- The tip of a pyramid puzzle, which players pull, push and drop; it carries three colours.
- Datum: puzzle's middle, +z out through the tip.
- Three finished faces, each 22 mm from the middle, normals 19.5° above horizontal at 90°, 210° and 330°. They would meet in a point at z = 66.
- It sits on a hollow body. The body's rim, six lengths of about 20 mm and 1.6 mm wide, lies parallel to the faces, 20.4 mm from the middle. A boss on the axis ends at z = 36, with a hole 3.2 mm across at z = 31 that goes on to z = 20.
- Neighbours' sides lie parallel to the faces, 3.4 mm from the middle, and pass with a 0.2 mm gap.
- Stickers start 3.2 mm from the sharp line of each ridge.
- Safe for children of nine: no points.
- Load: 100 N on the tip, in any direction.
- Yearly need: 200,000.

A sharp tetrahedron's point is the hazard here, so the tip is cut square at z = 60, 6 mm short of the point. Its edges and the rims are rounded to 0.9 mm. The ridges have 1.8 mm, which takes 2.5 mm of each face and leaves the stickers flat.

The cap is an ABS shell with 1.6 mm walls, solvent-cemented to the rim. A 100 N pull spreads over about 6 x 20 x 1.6 = 190 mm², or 0.5 MPa. A push across the tip is worse: it acts about 23 mm above the middle of the rim, so it also tilts the cap with 2300 N mm. The rim lies up to 14 mm from the tilting axis, with a mean square distance of 75 mm², so the cement bears 2300 x 14 / (190 x 75) = 2.3 MPa, and 2.8 MPa with the push itself. A sound solvent joint in ABS holds 5 MPa or more.

The rim's three planes centre the cap and stop it turning, so it has no peg, and the body's boss stays empty. A peg from inside the tip down to the boss would spoil the moulding. Above about z = 56 it would be 3.4 mm across and wider than the hollow, so it would fuse with the walls into a lump more than twice their thickness, which sinks, and the mould's core would run out round it to feather edges that break.

The cap is injection moulded in a polished cavity. The parting zigzags along the widest line of the rim, so the faces stay clean.

The model, in FreeCAD:

```python
"""Corner cap."""

import FreeCAD as App
import Part
from FreeCAD import Vector
from math import asin, cos, degrees, radians, sin

FACE = 22  # middle to face
TIP = 60  # middle to the blunted tip
CUT = 3.5  # middle to each cut
GAP = 0.2  # running gap between pieces
RIDGE_R = 1.8
UPRIGHT_R = 2  # where two cuts cross; it pushes a layer that is a little out of line into place
RIM_R = 0.9
WALL, INSIDE_R = 1.6, 0.6
LEAN = degrees(asin(1 / 3))  # of a face to the upright
THIRDS = (90, 210, 330)
BLANK = 400
UP = Vector(0, 0, 1)


def normals(rise, bearings):
    r = radians(rise)
    return [Vector(cos(r) * cos(radians(a)), cos(r) * sin(radians(a)), sin(r)) for a in bearings]


OWN = normals(LEAN, THIRDS)


def blank():
    return Part.makeBox(BLANK, BLANK, BLANK, Vector(-BLANK / 2, -BLANK / 2, -BLANK / 2))


def beyond(normal, distance):
    """A block that fills the space past a plane."""
    block = Part.makeBox(2 * BLANK, 2 * BLANK, 2 * BLANK, Vector(-BLANK, -BLANK, distance))
    block.Placement = App.Placement(Vector(0, 0, 0), App.Rotation(UP, normal))
    return block


def sloping(shape):
    """The edges that do not lie level."""
    return [e for e in shape.Edges if abs(e.Vertexes[0].Z - e.Vertexes[-1].Z) > 1]


def sides():
    """The sliding sides of a piece: the wedge that the cuts leave, its edges rounded."""
    wedge = blank()
    for n in OWN:
        wedge = wedge.common(beyond(n, CUT + GAP / 2))
    return wedge.makeFillet(UPRIGHT_R, sloping(wedge))


def outside(inset=0):
    """The faces, ridges and tip of the pyramid over a piece."""
    pyramid = blank()
    for n in OWN:
        pyramid = pyramid.cut(beyond(n, FACE - inset))
    pyramid = pyramid.makeFillet(max(RIDGE_R - inset, INSIDE_R), sloping(pyramid))
    return pyramid.cut(beyond(UP, TIP - inset))


def on_rim(edge):
    """The zigzag rim between sides and faces, and the edge of the flat tip."""
    z = edge.CenterOfMass.z
    return 28 < z < 50 or z > TIP - 0.1


# Its three planes centre the cap on the body's rim, without a peg
hollow = outside(WALL)

shell = sides().common(outside())
shell = shell.makeFillet(RIM_R, [e for e in shell.Edges if on_rim(e)])
result = shell.cut(hollow)
Part.show(result)
```
